Needed: an upright post that holds a mirror on one side of a haul truck, and cameras with a mirror on the other. The same post should serve both sides.

- Datum: the middle of the bolted base plate, which is 240 mm high and upright. The post is welded to its outer face.
- Fittings are welded along the post's outer face, from 250 mm below the datum to 1,620 mm above it.
- Post and fittings together weigh about 80 kg, centred 0.8 m above the datum. They shake at up to 2 g.
- Camera pictures must stay steady: the post by itself should not swing below 20 Hz.
- Volume: 60 a year. Dust, rain and washing.

Steadiness decides the section, not strength. I take square hollow section of S355, 100 x 100 x 6 mm. Its flat faces suit the base plate on one side and the fittings on the other.

The free part starts at the base plate's top edge, so the load's centre stands 680 mm above it. With I of about 3.2e6 mm⁴, the stiffness there is 3EI / L³ = 6.4 kN/mm. With all 80 kg taken at that point, this gives about 45 Hz, far enough above 20 Hz to allow for the mass being spread along the post. A 50 x 50 x 5 section would come to about 14 Hz.

At 2 g the bending moment is 80 x 19.6 x 0.68 = 1.07 kN m, under 20 MPa.

The post is sawn square to 1,870 mm, the full length of the fittings' welds. It has no holes and no handed features, so one piece serves left and right.

CAD program (CadQuery, mm):

```python
"""Mast. Drawn upright from the middle of its lower end; the brief's datum lies at z = 250, 56 mm beside the post's axis.

MAST_Z gives the heights of the post's two ends above the ground.
"""

import cadquery as cq

MAST = (100, 100, 6)
MAST_Z = (4480, 6350)

w, h, wall = MAST
length = MAST_Z[1] - MAST_Z[0]

bore = (
    cq.Workplane("XY")
    .rect(w - 2 * wall, h - 2 * wall)
    .extrude(length)
    .edges("|Z")
    .fillet(wall)
)

result = (
    cq.Workplane("XY")
    .rect(w, h)
    .extrude(length)
    .edges("|Z")
    .fillet(2 * wall)
    .cut(bore)
)
```
